- Job: the hand lever of a toggle that locks a drone's folding arm. 8,000 a year, used outdoors among crop chemicals.
- Datum: pivot axis at mid-height, x along the shut lever, y toward the arm.
- Pivot: 8 mm pin between two cheeks 50.4 mm apart.
- Link: 18 mm wide, 60 mm between centres. It runs from a lug on the arm at x = 20 to a 5 mm pin at x = 80, and pushes that pin outward with 1.5 kN.
- Rest: two ribs on the arm at y = 7.5, from x = 20 to 80, 11.5 mm above and below the middle.
- Trigger: 9.6 mm thick, on a 3 mm pin at (141, −8). Its heel rests at y = −8.5 up to x = 136.5; pressed, its toe stops at (117, −12).
- Trigger spring: 5 mm across, 13 mm long when fitted, from (126, −5) toward −y.
- A ring on the arm fills y > 5 from x = 127 to 149. Its 9 mm wide lug reaches in to y = −2.5 at x = 134 to 142.

The lever has to swallow the link, carry 1.5 kN between two pins and end in a slim grip. A channel open toward the arm does all three. Die-cast A380 gives that shape in one shot; only the three pin holes are drilled and reamed.

- The root is 49.4 mm high, which leaves about 0.5 mm to each cheek. The channel then narrows to 18.5 mm inside at the link pin, round the 18 mm link.
- Side walls are 3.7 mm at the link pin. Bearing stress there is 1,500/(2 × 5 × 3.7) = 41 MPa.
- The edges lie flat at y = 7.5 on the arm's ribs, then fall to y = 0 at the tip to clear the ring.
- The 3.5 mm back stops at x = 136.5. Beyond it the walls form a fork, just over 10 mm wide inside, for the trigger and the ring's lug.
- A blind cup in the back holds the spring, with 2 mm of metal under it.
- At 150 mm long, the grip reaches well past the link pin, so the hand has leverage as the toggle passes dead centre.

The part in CadQuery (millimetres):

```python
"""Latch lever."""

import cadquery as cq

DRAFT = 1


def mirrored(half):
    """A closed outline from its half at positive y."""
    return [*((p[0], -p[1], *p[2:]) for p in half), *reversed(half)]


def outline(points):
    """A polygon whose corners are rounded by their third number."""
    sketch = cq.Sketch().polygon([p[:2] for p in [*points, points[0]]])
    for x, y, *radius in points:
        if radius:
            sketch.reset().vertices(cq.selectors.NearestToPointSelector((x, y, 0))).fillet(radius[0])
    return sketch.reset()


SHOULDER_D = 8
DOWEL_FIT = 0.03  # a pressed dowel's hole is reamed so much under size
CATCH_SPRING = (0.5, 5, 8, 19)
CATCH_PIN_D = 3
SPRING_SEAT_D = CATCH_SPRING[1] + 0.6
LEVER_THROW = 80
LINK_PIN_D = 5
LEVER_EDGE = 7.5
LEVER_LONG, LEVER_ROOT, LEVER_BACK, LEVER_WALL = 150, 9.5, -12, 3.5
LEVER_HALF, LEVER_WAIST, LEVER_TIP = 24.7, 13, 8
TRIGGER_PIN = (141, -8)
LEVER_FORK = 136.5
TRIGGER_SPRING = (126, -5)  # the floor of its cup in the lever
LEVER_PLAN = [(-LEVER_ROOT, LEVER_ROOT, 9), (-LEVER_ROOT, LEVER_BACK + 1, 11.5), (12, LEVER_BACK), (LEVER_LONG - 1, LEVER_BACK, 1.5), (LEVER_LONG, 0, 1), (108, 0.5), (90, LEVER_EDGE, 8), (20, LEVER_EDGE), (8, LEVER_ROOT)]


def lever_channel():
    """The core; it comes through the back at the tip, and leaves a fork for the trigger."""
    room = [(-14, LEVER_HALF - 4.5), (12, LEVER_HALF - 4.5, 10), (62, LEVER_WAIST - 3.5, 20), (90, LEVER_WAIST - 3.5, 10), (108, LEVER_TIP - 2.5, 20), (LEVER_LONG + 3, LEVER_TIP - 2.5)]
    x, y = TRIGGER_SPRING
    core = (
        cq.Workplane("XZ", origin=(0, 14, 0))
        .placeSketch(outline(mirrored(room)))
        .extrude(15 - LEVER_BACK, taper=DRAFT)
    )
    back = cq.Workplane("XY", origin=(-15, LEVER_BACK - 2, -LEVER_HALF)).box(
        LEVER_FORK + 15, LEVER_WALL + 2, 2 * LEVER_HALF, centered=False
    )
    cup = (
        cq.Workplane("ZX", origin=(x, LEVER_BACK, 0))
        .rect(2 * LEVER_TIP, 2 * 4.7)
        .extrude(y + 2 - LEVER_BACK, taper=2)
    )
    return core.cut(back).cut(cup)


def latch_lever_casting():
    shape = [(-12, LEVER_HALF), (12, LEVER_HALF, 10), (62, LEVER_WAIST, 20), (90, LEVER_WAIST, 10), (108, LEVER_TIP, 20), (LEVER_LONG + 1, LEVER_TIP)]
    plan = cq.Workplane("XY", origin=(0, 0, -30)).placeSketch(outline(LEVER_PLAN)).extrude(60)
    spring_seat = (
        cq.Workplane("ZX", origin=(TRIGGER_SPRING[0], LEVER_BACK, 0))
        .circle((SPRING_SEAT_D + 0.2) / 2)
        .extrude(TRIGGER_SPRING[1] - LEVER_BACK, taper=2)
    )
    return (
        cq.Workplane("XZ")
        .placeSketch(outline(mirrored(shape)))
        .extrude(14, taper=DRAFT)
        .mirror("XZ", union=True)
        .intersect(plan)
        .cut(lever_channel())
        .cut(spring_seat)
    )


result = (
    latch_lever_casting()
    .copyWorkplane(cq.Workplane("XY", origin=(0, 0, LEVER_HALF + 2)))
    .moveTo(0, 0)
    .hole(SHOULDER_D + 0.03)
    .moveTo(LEVER_THROW, 0)
    .hole(LINK_PIN_D - DOWEL_FIT)
    .moveTo(*TRIGGER_PIN)
    .hole(CATCH_PIN_D - DOWEL_FIT)
)
```
